Two of these hold a latch spring to the cross bar of a drive carrier's bail, and with four bails on each tray 160,000 are used a year. The spring is 0.3 mm thick and lies on the outside of the 1.0 mm bar; both have 2.1 mm holes. A finger pushes the spring toward the bar with up to 15 N, 19 mm above the holes, and the spring then rocks on the bar 2.5 mm above them. On the bar's inner side, the corner of a drive sweeps past at 1.3 mm when the bail swings.

The finger's push turns into a pull on the rivets: 15 × 16.5 / 2.5 is 99 N, or about 50 N each. On a 2 mm shank that is 16 MPa, so C10C wire is ample, and 2 mm suits the holes.

The passing drive sets the shape of the head. On the inner side it is 0.4 mm thick, which leaves 0.9 mm to the drive's corner; a usual domed head of 1.2 mm would almost touch it. A width of 3.6 mm still gives it a rim of 0.75 mm round the hole.

The outer side has room, so the rivet is upset there, to 3.6 mm wide and 0.6 mm high. It is cold headed and nickel plated.

CAD program (OpenSCAD, mm):

```openscad
// Leaf rivet.

$fn = 96;

RIVET_D = 2;
BAIL_T = 1;
LEAF_T = 0.3;

HEAD_D = 3.6;
BASE_H = 0.4;
HEAD_H = 0.6;
BASE_FILLET = 0.15;
HEAD_FILLET = 0.4;

grip = BAIL_T + LEAF_T;
top = grip + HEAD_H;

// Quarter arc, counterclockwise from angle a
function arc(c, r, a, n = $fn / 4) =
    [for (i = [0:n]) c + r * [cos(a + 90 * i / n), sin(a + 90 * i / n)]];

rotate_extrude()
    polygon(concat(
        [[0, -BASE_H]],
        arc([HEAD_D / 2 - BASE_FILLET, -BASE_H + BASE_FILLET], BASE_FILLET, -90),
        [
            [HEAD_D / 2, 0],
            [RIVET_D / 2, 0],
            [RIVET_D / 2, grip],
            [HEAD_D / 2, grip]
        ],
        arc([HEAD_D / 2 - HEAD_FILLET, top - HEAD_FILLET], HEAD_FILLET, 0),
        [[0, top]]
    ));
```
